- Wanted: a link that lets a stepper motor turn a variable capacitor in an RF matching unit.
- Datum: x along the common axis, 0 at the capacitor's mounting face; mm.
- Capacitor shaft: 6 across, tip at x 18.
- Motor shaft: 5 across, tip at x 24. Neither shaft has a flat.
- Sheet walls carry both; the space between them is x 2 to 46.
- Motion: 180° back and forth at 90°/s. The motor can give 0.26 N m.
- The capacitor's rotor is earthed by its own lead. Its RF current, at 13.56 MHz, must not find a way through the motor.
- The motor counts the angle, so play is unwelcome.
- Quantity: 40 a year.

It must insulate, turn without play and join two different shafts. PEEK does the first and is strong enough to be tapped.

I take ground 16 mm rod, 30 mm long, and ream it from each end in one collet so that the bores line up. The 6 mm bore is 11.5 mm deep and takes 11 mm of the capacitor's shaft. The 5 mm bore is 13.5 deep and takes 13 of the motor's. Between the drilled ends a solid web of 4 mm stays, so the shafts can't touch.

An M3 set screw over each shaft holds it, in about 5 mm of thread. At full motor torque the grip on the 5 mm shaft must be 0.26/0.0025 = 104 N. That rests on friction alone, the weak point, so the screws are set with thread lock and its activator: neither PEEK nor a stainless steel screw starts the cure by itself.

It stands 5 mm clear of one wall and 9 of the other.

The part in build123d (millimetres):

```python
"""Tuner coupling. Its axis is z here, and z = 0 is its end toward the capacitor, at x 7 in the brief."""

from build123d import *

RIGHT, LEFT, BACK, FRONT, UP, DOWN = (1, 0, 0), (-1, 0, 0), (0, 1, 0), (0, -1, 0), (0, 0, 1), (0, 0, -1)
ADD, CUT = Mode.ADD, Mode.SUBTRACT
LEAD_IN = 0.5  # the usual chamfer


def spot(x, y, z, way=UP, turn=0):
    tilt = {UP: (0, 0, 0), DOWN: (180, 0, 0), RIGHT: (0, 90, 0), LEFT: (0, -90, 0), FRONT: (90, 0, 0), BACK: (-90, 0, 0)}
    return Location((x, y, z), tilt[way]) * Rot(0, 0, turn)


def sunk(places, depth):
    return [place * Pos(0, 0, -depth) for place in places]


FLIPPED = spot(0, 0, 0, DOWN)
COUPLING_D = 16
COUPLING_L = 30
COUPLING_SCREWS = [spot(8, 0, 5, RIGHT), spot(7.5, 0, 24, RIGHT)]
HANGING = (Align.CENTER, Align.CENTER, Align.MAX)


def drill(places, across, depth):
    with Locations(*places):
        Cylinder(across / 2, depth, align=HANGING, mode=CUT)


def dowel_hole(places, across, depth):
    """Reamed blind; the drill before the reamer goes deeper."""
    drill(places, across, depth)
    drill(places, across - 0.2, depth + 0.5)


def turned(*profile, mode=ADD, arc=360):
    """The outline (radius, z), revolved about z. A third size chamfers that corner."""
    with BuildSketch(Plane.XZ) as section:
        Polygon(*[corner[:2] for corner in profile], align=None)
        for r, z, size in [corner for corner in profile if corner[2:] > (0,)]:
            chamfer(section.vertices().sort_by_distance((r, z))[0], size)
    revolve(section.sketch, Axis.Z, arc, mode=mode)


def rod(across, z0, z1, edge=LEAD_IN):
    turned((0, z0), (across / 2, z0, edge), (across / 2, z1, edge), (0, z1))


with BuildPart() as coupling:
    rod(COUPLING_D, 0, COUPLING_L)
    dowel_hole([FLIPPED], 6, 11.5)
    dowel_hole([spot(0, 0, COUPLING_L)], 5, 13.5)
    drill(sunk(COUPLING_SCREWS, -0.5), 3, 7)  # M3

result = coupling.part
```
